Short adapter between a robot's forearm tube and its first wrist joint.

Datum: end face of the joint's neck, z toward the tube.

- Neck: 73 mm outside, bore 66 mm, 9 mm deep. Eight M3 x 8 countersunk screws, their heads 0.3 mm below its outside, come in radially at z = -5, at 22.5 degrees and every 45 from there; the first is moved on by 6 degrees, so that the joint fits in one way only.
- Tube: 76.1 mm outside, begins at z = 1.5, bored to 71 mm for 26 mm. It is bonded, with two 4 mm pins at z = 14, at 90 and 270 degrees.
- Peak load: 40 N m in bending, 45 N m in twist.
- Cables with plugs pass through; leave at least 45 mm.
- Every gram here is lifted by the elbow and the shoulder.
- 100 a year.

Two spigots, back to back, with a thin collar between: that is a turned part, made from thick-walled 6061-T6 tube so that little is cut from the middle.

The joint's side is 65.96 mm across and 8.5 mm long. The M3 screws reach 4.8 mm into its 6.5 mm wall, which is 1.6 diameters of thread and enough for screws that are loaded across. In bending each takes about 4 × 40 / (8 × 0.066) = 300 N across it. Twist adds 45 / (8 × 0.033) = 170 N at right angles to that, so 350 N in all.

On the tube's side the spigot is 70.8 mm across and 25 mm long, for a glue gap of 0.1 mm. The glue sees 0.5 MPa, so this wall can be thinner: the bore opens from 53 to 62 mm by a cone, leaves 4.4 mm and saves weight.

The collar is 1.5 mm wide and as large as the tube, so it fills the gap to the neck and stops both parts. For this the joint's spigot ends 0.5 mm short of the floor of the neck's bore: at the bore's full 9 mm it could strike the floor first and hold the collar off the neck. The pin holes are 3.98 mm, a press fit.

The part in build123d (millimetres):

```python
"""Wrist fitting."""

from functools import cache
from math import radians, tan
from types import SimpleNamespace
from build123d import *

PITCH = {2: 0.4, 2.5: 0.45, 3: 0.5, 4: 0.7, 5: 0.8, 6: 1, 8: 1.25, 10: 1.5, 16: 2}
LEAD_IN = 0.5
SLIP = 0.02  # play on the radius of a pilot or spigot
BOND = 0.05  # glue line
END_GAP = 0.5  # between a spigot's end and the floor of the neck's bore, so that the collar seats first
PCB = 1.6
RUNNING_GAP = 0.5
LARGE = SimpleNamespace(
    name="Large", radius=58, wall=4, mouth=-68, blend=5,
    port=75.5, port_room=46, band=12, neck=56.5, spigot=51.5, spigot_length=11, recess=42.5, link_screw=4, link_screws=10,
    top=83, seam=42, slant=20, crown=53.5, crown_edge=11, bead=6, cap_screw=3, cap_circle=48.5, cap_angle=-30, cap_boss=4.5, cap_grip=8,
    gear=55, gear_face=-53.5, gear_back=-36, gear_screw=4, gear_screws=12, gear_circle=51, gear_thread=9.5,  # size 25 hat-type reducer
    ring=42.5, output_face=-62, output_screws=16, output_circle=38.5, cup=30, cup_end=-58, cam=(-57, -43), v_ring=(4, 6),
    plate_flange=4, plate_hub=22.5, hub_end=-19.5, seal=16, seal_width=4, race=18.5, race_split=14.4, race_width=7,
    front_bearing=-30, rear_bearing=12, shaft=12.5, shaft_bore=10.5, rotor_seat=14.25,
    stator=38, air_gap=22.5, stack=(-18, 7), winding=4, sleeve=42, shelf=-17, web=22, phase=2.7, lead_circle=35,
    brake=33, brake_top=42, brake_screw=3, brake_circle=30, disc=26.5, speed_ring=20,
    pillar_screw=3, pillar_circle=37.5, pillar_thread=5, pillar=28, upper_pillar=12, board=43, board_flat=40,
    tube=10, tube_wall=2, keyway=0.6, tube_race=13.5, tube_split=11.3, angle_ring=17, reader=22,
    port_plug=29.5, tube_plug=29, data_plug=11, motor_plug=38, motor_plug_under=True, brake_plug=39, reader_plug=29, wire=2.6)
SMALL = SimpleNamespace(
    name="Small", radius=38, wall=3.5, mouth=-48, blend=3,
    port=51.5, port_room=27, band=10, neck=36.5, spigot=33, spigot_length=9, recess=26.5, link_screw=3, link_screws=8,
    top=68, seam=29, slant=22, crown=35.5, crown_edge=8, bead=5, cap_screw=2.5, cap_circle=31, cap_angle=60, cap_boss=3.5, cap_grip=8,
    gear=35, gear_face=-35.5, gear_back=-25, gear_screw=3, gear_screws=8, gear_circle=32, gear_thread=7.5,  # size 14 hat-type reducer
    ring=25, output_face=-43.5, output_screws=8, output_circle=22, cup=17.5, cup_end=-40, cam=(-39.5, -30), v_ring=(3, 4.5),
    plate_flange=3, plate_hub=15.5, hub_end=-12.5, seal=11.5, seal_width=3, race=13, race_split=9.95, race_width=5,
    front_bearing=-20, rear_bearing=7, shaft=8.5, shaft_bore=6.5, rotor_seat=9.75,
    stator=25, air_gap=14.5, stack=(-11, 2), winding=3, sleeve=28.5, shelf=-10, web=15, phase=1.5, lead_circle=21.7,
    brake=19.5, brake_top=27, brake_screw=2, brake_circle=17, disc=14.5, speed_ring=13,
    pillar_screw=2.5, pillar_circle=23.5, pillar_thread=4.5, pillar=20, upper_pillar=10, board=31, board_flat=26,
    tube=6, tube_wall=1, keyway=0.4, tube_race=9, tube_split=7, angle_ring=10, reader=14,
    port_plug=19.5, tube_plug=20.5, data_plug=7.2, motor_plug=23, motor_plug_under=False, brake_plug=25, reader_plug=21, wire=1.6)
RETAINER = 6
SNAP_RING, GROOVE = (1.75, 1.2), (0.5, 1.3)  # across, along
ANGLE_RING_T = 3.5
ODD_SCREW = 6  # one screw of each neck stands this far out of step, so that the link goes on in one way only
for j in (LARGE, SMALL):
    j.joint = j.mouth - RUNNING_GAP  # where the next link begins
    j.screw_depth = j.band / 2  # of the radial screws, from the neck's end
    j.plate_seat, j.relief = j.gear_back + j.plate_flange, (j.cup - 1, j.ring + 0.5)
    j.board_z = j.web + j.pillar
    j.retainer_z = j.board_z + PCB + j.upper_pillar
    j.pilot_top, j.ring_top = j.cup_end - 1, j.retainer_z - 3.6
    j.shaft_start, j.shaft_end = j.pilot_top + j.v_ring[1], j.board_z - 3
    j.tube_start, j.tube_end = j.mouth + 1.5, j.retainer_z + RETAINER
    j.ring_seat = j.ring_top - ANGLE_RING_T
    j.tube_groove = j.tube - j.tube_wall / 4, j.ring_seat - SNAP_RING[1], j.ring_seat - SNAP_RING[1] + GROOVE[1]
    j.shaft_groove = j.shaft - GROOVE[0], j.front_bearing - GROOVE[1], j.front_bearing
    j.plate_groove = j.race + GROOVE[0], j.front_bearing + j.race_width, j.front_bearing + j.race_width + GROOVE[1]
TUBE_R = 38.05
TUBE_LAP = 25
TUBE_SEAT, LINK_PIN = 35.5, (4, 8)
TUBE_SPIGOT = TUBE_SEAT - 2 * BOND
FITTING_BORE = 30
WRIST_COLLAR = 1.5


def outline(corners, plane=Plane.XY):
    """A sketch through corners (x, y) or (x, y, size): a positive size rounds the corner, a negative one chamfers it."""
    with BuildSketch(plane) as sketch:
        Polygon(*[c[:2] for c in corners], align=None)
        for x, y, size in (c for c in corners if len(c) > 2):
            corner = sketch.vertices().sort_by_distance((x, y, 0))[0]
            fillet(corner, size) if size > 0 else chamfer(corner, -size)
    return sketch.sketch


def half_section(*corners):
    """Corners (radius, z) of a round piece, ready to revolve about z."""
    return outline(corners, Plane.XZ)


@cache
def hole_shape(d, depth, tapped=False, point=False, sink=0):
    """What a drill, tap and countersink take out below z = 0."""
    core = (d - PITCH[d]) / 2 if tapped else d / 2
    floor = depth + 3 * PITCH[d] if tapped else depth
    mouth = [(0, 0.2), (sink / 2 + 0.2, 0.2), (d / 2, (d - sink) / 2)] if sink else [(0, 0), (d / 2, 0)]
    pilot = [(core, -depth), (core, -floor)] if tapped else []
    with BuildPart(mode=Mode.PRIVATE) as shape:
        revolve(half_section(*mouth, (d / 2, -depth), *pilot, (0, -floor - (core / tan(radians(59)) if tapped or point else 0))), Axis.Z)
    return shape.part


HOLE_TABLE = []  # the holes of what has been built, as its drawing lists them


def drilled(places, d, depth, sink=0, point=False, pitch=0):
    """Holes down each place's -z."""
    HOLE_TABLE.extend(SimpleNamespace(at=at, d=d, depth=depth, sink=sink, blind=point, pitch=pitch) for at in places)
    with Locations(*places):
        add(hole_shape(d, depth, bool(point and pitch), point, sink), mode=Mode.SUBTRACT)


def threaded(places, d, depth, pitch=None):
    """Threads right through."""
    drilled(places, d, depth, pitch=pitch or PITCH[d])


def round_about(count, radius, z, start=None):
    """Places that look outward from the z axis."""
    return [Rot(0, 0, (180 / count if start is None else start) + 360 * k / count) * Pos(radius, 0, z) * Rot(0, 90, 0) for k in range(count)]


def each(frames, places):
    return [frame * at for frame in frames for at in places]


def link_screws(j, radius):
    first, *others = round_about(j.link_screws, radius, -j.screw_depth)
    return [Rot(0, 0, ODD_SCREW) * first] + others


def spigot_screws(j):
    """In a spigot that begins at z = 0 and points down."""
    return link_screws(j, j.spigot)


def male_end(j):
    """A spigot for a neck of this size, below z = 0."""
    tip = END_GAP - j.spigot_length
    return [(j.recess, tip, -LEAD_IN), (j.spigot - SLIP, tip, -LEAD_IN), (j.spigot - SLIP, 0)]


def link_pins(radius, z):
    """They set a glued joint's angle, and back up its glue; painted over"""
    return round_about(2, radius, z, 90)


def drill_spigot(frame):
    """For the pins, in a spigot whose tube begins at the frame."""
    drilled(each([frame], link_pins(TUBE_SPIGOT, TUBE_LAP / 2)), LINK_PIN[0] - 0.02, TUBE_SPIGOT - FITTING_BORE + 0.2)


j, end = SMALL, WRIST_COLLAR + TUBE_LAP
with BuildPart() as fitting:
    revolve(half_section(*male_end(j), (TUBE_R, 0), (TUBE_R, WRIST_COLLAR), (TUBE_SPIGOT, WRIST_COLLAR), (TUBE_SPIGOT, end, -1), (FITTING_BORE + 1, end, -LEAD_IN), (FITTING_BORE + 1, 6), (j.recess, 2)), Axis.Z)
    threaded(spigot_screws(j), j.link_screw, j.spigot - j.recess + 1)
    drill_spigot(Pos(0, 0, WRIST_COLLAR))

result = fitting.part
```
